Small gear on the motor of a seed spreader's throwing disc. Heights are from the motor's mounting face.

- Motor shaft: 4 mm, with a flat 1.5 from its axis, ending at a height of 15. Speed 3,750 rpm; peak torque 0.3 N m.
- Driven wheel: acetal, 51 teeth of module 1 and 20 degrees, with its teeth from 5 to 10 high. The shafts are 34 mm apart.
- The disc must turn at a third of the motor's speed.
- The motor's screw heads reach a height of 4.65, and begin 9.65 from the shaft's axis.
- A plate closes the gear room at a height of 16.
- A key can reach in from the side at a height of 12.75.
- The drive runs without oil. 300 are needed a year.

A third of 51 gives 17 teeth, and with module 1 the centres come to (51 + 17) / 2 = 34. Seventeen is also about the fewest that a 20 degree hob cuts without weakening the roots.

The pinion's teeth work three times as often as the wheel's, so it gets the harder material. Brass runs dry against acetal, cuts cleanly and holds a thread, which plastic would not do for a set screw. It is turned, hobbed and tapped.

The teeth are 5 wide, like the wheel's. At peak the tooth force is 0.3 / 0.0085 = 35 N, which is light for brass. Above them a hub 13 across and 5.5 high takes an M3 set screw on the shaft's flat, level with the key's way in. It ends at 15.5, under the cover plate. The teeth are cut 0.15 thin for backlash.

The model, in build123d:

```python
"""Motor pinion. z = 0 is the underside of its teeth, 5 above the motor's mounting face."""

import math
from build123d import *

MODULE = 1
BACKLASH = 0.15
PINION_TEETH = 17
DISC_GEAR_W = 5
GEAR_HUB_H = 5.5
PINION_HUB_D = 13
DISC_MOTOR_SHAFT = 4
UP = (Align.CENTER, Align.CENTER, Align.MIN)


def sin(angle):
    return math.sin(math.radians(angle))


def cos(angle):
    return math.cos(math.radians(angle))


def polar(radius, angle):
    return (radius * cos(angle), radius * sin(angle))


def facing(point, way):
    """The place at point whose z runs along way."""
    return Plane(point, z_dir=way).location


def radial(radius, angle, z):
    """The place on a cylinder about z whose own z points outward."""
    return facing((*polar(radius, angle), z), (*polar(1, angle), 0))


def rod(d, length, *places):
    """Round stock that rises by length from each place."""
    with Locations(*places):
        Cylinder(d / 2, length, align=UP)


def hole(d, length, *places):
    with Locations(*places):
        Cylinder(d / 2, length, align=UP, mode=Mode.SUBTRACT)


def gear_outline(teeth, module=MODULE):
    """Involute teeth of 20 degrees, the first on +x."""
    pitch = module * teeth / 2
    base, tip, root = pitch * cos(20), pitch + module, pitch - 1.25 * module
    involute = lambda r: math.degrees(math.tan(a := math.acos(min(base / r, 1))) - a)
    half = lambda r: math.degrees((math.pi * module / 2 - BACKLASH) / (2 * pitch)) + involute(pitch) - involute(r)
    start = max(base, root)
    flank = [start, (start + tip) / 2, tip]
    step, edges = 360 / teeth, []
    for k in range(teeth):
        mid = k * step
        for side in (-1, 1):
            edges.append(Edge.make_three_point_arc(*[polar(r, mid + side * half(r)) for r in flank]))
            if root < base:
                edges.append(Edge.make_line(polar(root, mid + side * half(base)), polar(base, mid + side * half(base))))
        edges.append(Edge.make_three_point_arc(*[polar(tip, mid + side * half(tip)) for side in (-1, 0, 1)]))
        edges.append(Edge.make_three_point_arc(polar(root, mid + half(start)), polar(root, mid + step / 2), polar(root, mid + step - half(start))))
    return Face(Wire(edges))


GEAR_SET_Z = DISC_GEAR_W + GEAR_HUB_H / 2
teeth = PINION_TEETH
hub = PINION_HUB_D
bore = DISC_MOTOR_SHAFT

with BuildPart() as part:
    extrude(gear_outline(teeth), DISC_GEAR_W, dir=(0, 0, 1))
    rod(hub, GEAR_HUB_H, (0, 0, DISC_GEAR_W))
    hole(bore, DISC_GEAR_W + GEAR_HUB_H, (0, 0, 0))
    hole(3, hub, radial(0, 0, GEAR_SET_Z))

result = part.part
```
